- Job: upright at a rear corner of a walk-behind screed's welded frame. It joins the rails and holds the hood's tail.
- Datum: the post's foot; heights are measured up from it. The frame ends 616 mm above it.
- Inner face: four cross members, 30 mm square, centred at 15, 185, 335 and 601 mm.
- Front face: three lengthwise rails, 30 mm square, centred at 15, 420 and 601 mm.
- Rear face: a 1.5 mm wall plate lies flat on it from 320 mm up.
- Outer face: the hood's side is held by M6 screws at 410 and 580 mm. They go in from outside, and nobody can reach behind them.
- Load: 350 N upward through the lower cross members, half of what the tail's support wheel carries with the head off. That wheel stands midway between the two rear posts, which are 584 mm apart inside, and up to 144 mm behind their middle.
- Environment: rain, cement slurry, engine vibration.
- 400 a year.

The rails and cross members that meet this post are 30 mm wide and are welded on, so I take 30 mm square S235 tube with a 2 mm wall. Its faces then lie flush with the rails. The load is no issue. Straight up, 350 N on about 220 mm² is under 2 MPa. Bending counts for more: at most 350 N x 584 mm / 4 = 51 N m from the cross members' clamped ends, and 350 N x 144 mm = 50 N m from the wheel's place behind the post. On a section modulus of about 1860 mm³ each gives some 27 MPa. That makes 56 MPa in all, against a yield of 235 MPa.

The post is sawn square to 616 mm, the full height of the frame, so that all rails and cross members butt against it and need only straight cuts.

The hood's screws decide the rest. A 2 mm wall gives an M6 thread two turns, too few for a hood that comes off for service. The outer wall therefore gets two 9 mm holes, at 410 and 580 mm, for blind rivet nuts, which are set from outside. The tube's 26 mm inside leaves room for their 14 mm bodies. Only this one wall is drilled.

The model, in CadQuery:

```python
"""Rear post."""

import cadquery as cq

TUBE, TUBE_WALL = 30, 2
CRADLE_Z = 320
FRAME_TOP = 936
REAR_SCREW_Z = (730, 900)
RIVET_HOLE = 9

length = FRAME_TOP - CRADLE_Z
size = (TUBE, TUBE)
wall = TUBE_WALL
holes = [z - CRADLE_Z for z in REAR_SCREW_Z]

bore = (
    cq.Workplane("XY")
    .rect(size[0] - 2 * wall, size[1] - 2 * wall)
    .extrude(length)
    .edges("|Z")
    .fillet(1)
)
rivet_holes = (
    cq.Workplane("YZ")
    .pushPoints([(0, z) for z in holes])
    .circle(RIVET_HOLE / 2)
    .extrude(size[0])
)
tube = (
    cq.Workplane("XY")
    .rect(*size)
    .extrude(length)
    .edges("|Z")
    .fillet(wall + 1)
    .cut(bore)
    .cut(rivet_holes)
)

result = tube
```
